- Spins a line spool at 7,500 rpm for trimming grass. Torque 0.08 N m, 0.15 N m at peak.
- Datum: the motor shaft's shoulder; depths run down from it.
- Shaft: 8 mm, 7 mm across its flat, 22 mm long.
- Feed pawl: a plate at depth 2.7 to 6.0 mm that slides 3.3 mm across the axis. A slot in it, 13.6 x 16.5 mm, goes round the head's hub, which stops it at both ends. Its tongue is 6.6 mm wide and begins 12.7 mm from the axis at rest; its heavy side lies opposite.
- Spool: bore 13.6 mm, 43 mm across, depth 6.2 to 22.1 mm. It turns about the axis.
- Line: 1.6 mm, leaves at depth 15 mm.
- Cover: 50 mm across, meets the head at depth 26.5 mm at its rim and 22.3 mm in the middle. A screw into the shaft clamps both. Two opposite tabs, 6.8 mm wide, reach up to depth 18 mm.
- Strikes kerbs and stones. 60,000 a year.

Kerb strikes call for toughness more than stiffness, so the head is unfilled nylon. Spinning stresses it little: the rim runs at 20 m/s, which makes under 0.5 MPa.

It is a cup 50 mm across with walls of about 2.5 mm. A hub about 13 mm across comes down the middle. Its bore fits the shaft's flat, its outside is the spool's bearing, and its end meets the cover, so the one screw clamps the hub and leaves the spool free. The bore widens downward for its draft, so only its top few millimetres bear on the flat. Over 5 mm, peak torque presses there with about 13 MPa, which nylon still takes.

Under the ceiling, ribs leave 7 mm for the pawl's tongue, and their weight helps to balance the pawl.

Two notches in the rim, 7.4 mm wide, let the line out and take the cover's tabs. They are open below, so the core forms them without slides. Twelve small ribs outside give a grip.

The part in build123d (millimetres):

```python
"""Trimmer head. Its heights are those above the ground with the trimmer raised; the shaft's shoulder lies at z = 75."""

import math
from build123d import *

SIDES = (-1, 1)
CUT = Mode.SUBTRACT
FRONT = Plane.XZ
THIN = 2.5
RIB = 1.8
SHUT_OFF = 3


def rect(x0, x1, y0, y1, r=0):
    return [(x0, y0, r), (x1, y0, r), (x1, y1, r), (x0, y1, r)]


def around(x, y, w, h, r=0):
    return rect(x - w / 2, x + w / 2, y - h / 2, y + h / 2, r)


def polar(r, count, start=0, x=0, y=0):
    turns = [math.radians(start + 360 * k / count) for k in range(count)]
    return [(x + r * math.cos(t), y + r * math.sin(t)) for t in turns]


HEAD_Z = (46, 75)
HEAD_D = 50
LINE_Z = 60


def outline(corners, grow=0.0, z=0.0):
    """A closed wire through anticlockwise corners (x, y, radius), moved outward by grow."""
    points, bends = [Vector(x, y, z) for x, y, _ in corners], []
    for k, (here, corner) in enumerate(zip(points, corners)):
        come, go = (here - points[k - 1]).normalized(), (points[(k + 1) % len(points)] - here).normalized()
        turn = math.atan2(come.cross(go).Z, come.dot(go))
        out = Vector(come.Y + go.Y, -come.X - go.X).normalized()
        here += out * (grow / math.cos(turn / 2))
        r = max(corner[2] + math.copysign(1, turn) * grow, 0.3) if corner[2] else 0
        reach = r * math.tan(abs(turn) / 2)
        bends.append((here - come * reach, here - out * math.copysign(r / math.cos(turn / 2) - r, turn), here + go * reach))
    edges = []
    for (a, b, c), following in zip(bends, bends[1:] + bends[:1]):
        edges += [Edge.make_three_point_arc(a, b, c)] if (a - c).length else []
        edges.append(Edge.make_line(c, following[0]))
    return Wire(edges)


def prism(corners, z0, z1, draft=1.0, grow=0.0, on=Plane.XY):
    """The outline at z0, drawn in by the draft on its way to z1."""
    less = abs(z1 - z0) * math.tan(math.radians(draft))
    return Solid.make_loft([on * outline(corners, grow, z0), on * outline(corners, grow - less, z1)], ruled=True)


def pegs(spots, d, z0, z1, draft=0.5, on=Plane.XY):
    """Round posts, or the pins that core holes: d across at z0, drawn in by the draft on their way to z1."""
    h, way = abs(z1 - z0), on.z_dir * math.copysign(1, z1 - z0)
    feet = [Plane(on.from_local_coords((x, y, z0)), x_dir=on.x_dir, z_dir=way) for x, y, *_ in spots]
    less = h * math.tan(math.radians(draft))
    return [Solid.make_cone(d / 2, d / 2 - less, h, foot) if draft else Solid.make_cylinder(d / 2, h, foot) for foot in feet]


def rib(a, b, z0, z1, t=RIB + 0.4, on=Plane.XY):
    """A drafted rib from a to b, t thick at its root z0."""
    side = Vector(b[1] - a[1], a[0] - b[0]).normalized() * (t / 2)
    return prism([(p[0] + s * side.X, p[1] + s * side.Y, 0) for p, s in ((a, 1), (b, 1), (b, -1), (a, -1))], z0, z1, 0.6, on=on)


def turned(corners):
    """A section of corners (r, z) or (r, z, radius), anticlockwise, revolved about z."""
    return Solid.revolve(FRONT * Face(outline([(*c, 0)[:3] for c in corners])), 360, Axis.Z)


def flatted(d, across, z0, z1, flats=1, on=Plane.XY, draft=0):
    """A shaft end, or its bore, with one or two flats."""
    low = -across / 2 if flats == 2 else -d
    return pegs([(0, 0)], d, z0, z1, draft, on)[0] & prism(rect(low, across / 2 if flats == 2 else across - d / 2, -d, d), z0, z1, draft, on=on)


COVER_Z = 52.7
HEAD_HUB_R = 6.6
TOOTH_TOP = 68.8
PAWL_Z = (TOOTH_TOP + 0.2, HEAD_Z[1] - THIN - 0.2)
PAWL_TONGUE = 6.6


def line_ways():
    """The notches in the head for the line and the cover's tabs."""
    return [prism(around(side * HEAD_D / 2, 0, 8, 7.4), HEAD_Z[0] + THIN - 1, LINE_Z + 1.2, SHUT_OFF) for side in SIDES]


r, rim, ceiling = HEAD_D / 2, HEAD_Z[0] + THIN, HEAD_Z[1] - THIN
with BuildPart() as head:
    add(turned([(0, COVER_Z), (HEAD_HUB_R - 0.2, COVER_Z), (HEAD_HUB_R, ceiling), (r - 2.6, ceiling), (r - 2.3, rim), (r, rim), (r - 0.4, HEAD_Z[1], 1.5), (0, HEAD_Z[1])]))
    add([rib(a, b, rim, HEAD_Z[1] - 4, 2.6) for a, b in zip(polar(r - 1.5, 12, 15), polar(r + 0.8, 12, 15))])  # grip ribs
    for y in (PAWL_TONGUE / 2 + 1.5, PAWL_TONGUE / 2 + 6.5):  # these guide the pawl's tongue and offset its weight
        add([rib((13.4, side * y), (math.sqrt((r - 1.6) ** 2 - y**2), side * y), ceiling, PAWL_Z[0], 2.6) for side in SIDES])
    add(flatted(8.05, 7.05, HEAD_Z[1], COVER_Z, draft=-0.6), mode=CUT)
    add(line_ways(), mode=CUT)

result = head.part
```
